- Takes the torque of a worm gearbox inside a robot's hull out to the track sprocket.
- Positions run from the hull wall's outer face, outward positive.
- Gearbox: hollow shaft, bore 35, from -127 to -7, for a 10 × 8 key. It is slid on from inside.
- Bearings: two 6007, 35 bore and 14 wide, starting at 4 and 56. The outer rings can slide, so the shaft must fix the inner ones.
- Lip seal: 35 × 62 × 7, from 73 to 80. Its lip runs on the shaft and keeps the wet out of the bearings.
- Sprocket hub: bore 30, from 86 to 136, for an 8 × 7 key. An end plate and an M12 screw hold it on.
- Peak torque 200 N m; the track pulls sideways at 112 with 3.1 kN, and with 6.3 kN when a stone jams in it.
- 200 a year, running at 60 rpm in a sealed housing, with the hub end in the wet.

Torque and side pull meet at the hub, so that end sets the material. The shaft is turned from C45, 240 long, with two milled keyways, and zinc plated except from 0 to 86.

At the start of the hub's keyway, at 90, the worst pull bends it with 6.3 kN × 22 mm = 139 N m. With the slot taken off the section that is about 60 MPa, and 200 N m adds 40 MPa of shear. C45 has room for that and for the keyway's notch. The key presses on the slot's side with 13.3 kN / (4 × 32) = 104 MPa.

A 42 mm collar from 18 to 56 keeps the bearings apart. Their seats are 35.012, a light press. Zinc would spoil them: 8 µm of it adds 0.016 to the diameter, more than the whole press, and the seal's lip would wear through it. So the 35.012 lengths are ground and left bare, with no spiral marks under the lip, and grease covers the 6 mm between seal and hub. Wet grit from the track would let the lip cut a groove in plain C45, so 72 to 82 is induction hardened to 55 HRC before it is ground. The grinding wheel may leave a radius of up to 0.6 against the collar, since a 6007's own corner is 1. The gearbox end is 34.96, or 34.976 with its zinc, so the gearbox slides on by hand.

The step down to 30 at 86 is the hub's stop. The shaft ends at 135, 1 mm inside the hub, so the end plate clamps the hub and not the shaft.

CAD program (CadQuery, mm):

```python
"""Output shaft."""

import cadquery as cq

TIGHT = 0.012
LEAD_IN = 0.5
PITCH = 1.75  # metric coarse thread, M12
DRIVE_BEARING = (35, 62, 14)  # 6007
DRIVE_SEATS = (4, 56)  # the bearings, out from the wall
SHAFT_START = -105
HUB_START = 86
HUB_L = 50
HUB_BORE = 30
KEYS = {"reducer": (35, 10, 8, 5, 50, -68), "hub": (30, 8, 7, 4, 40, HUB_START + 24)}  # DIN 6885: shaft, width, height, depth, length, middle
SHAFT_END = HUB_START + HUB_L - 1


def revolved(points):
    """A round piece about Z from its half section in (radius, z)."""
    return cq.Workplane("XZ").polyline(points).close().revolve(360, (0, 0, 0), (0, 1, 0))


def tapped(z, d, depth, pitch):
    """A thread that is depth long, in a hole drilled three pitches deeper."""
    drill = round(d - pitch, 1)
    bottom = z - depth - 3 * pitch
    return revolved([
        (0, z),
        (d / 2, z),
        (d / 2, z - depth),
        (drill / 2, z - depth),
        (drill / 2, bottom),
        (0, bottom - 0.3 * drill),
    ])


def output_shaft_blank():  # 72 to 82 is induction hardened, then the 35.012 lengths are ground; 0 to 86 is masked from the zinc
    d, _, b = DRIVE_BEARING
    a, c = DRIVE_SEATS[0] + b, DRIVE_SEATS[1]
    loose, seat, collar = (d - 0.04) / 2, (d + TIGHT) / 2, (d + 7) / 2
    hub = (HUB_BORE - 0.04) / 2
    return revolved([
        (0, SHAFT_START),
        (loose - 1, SHAFT_START),
        (loose, SHAFT_START + 1),
        (loose, 0),
        (seat, 0.5),
        (seat, a),
        (collar - LEAD_IN, a),
        (collar, a + LEAD_IN),
        (collar, c - LEAD_IN),
        (collar - LEAD_IN, c),
        (seat, c),
        (seat, HUB_START - 1),
        (seat - 1, HUB_START),
        (hub, HUB_START),
        (hub, SHAFT_END - 1),
        (hub - 1, SHAFT_END),
        (0, SHAFT_END),
    ])


def keyway(key):
    d, w, _, depth, length, middle = key
    floor = cq.Plane(origin=(d / 2 - depth, 0, middle), xDir=(0, 0, 1), normal=(1, 0, 0))
    return cq.Workplane(floor).slot2D(length, w).extrude(depth + 1)


shaft = output_shaft_blank()
for key in KEYS.values():
    shaft = shaft.cut(keyway(key))

result = shaft.cut(tapped(SHAFT_END, 12, 24, PITCH))
```
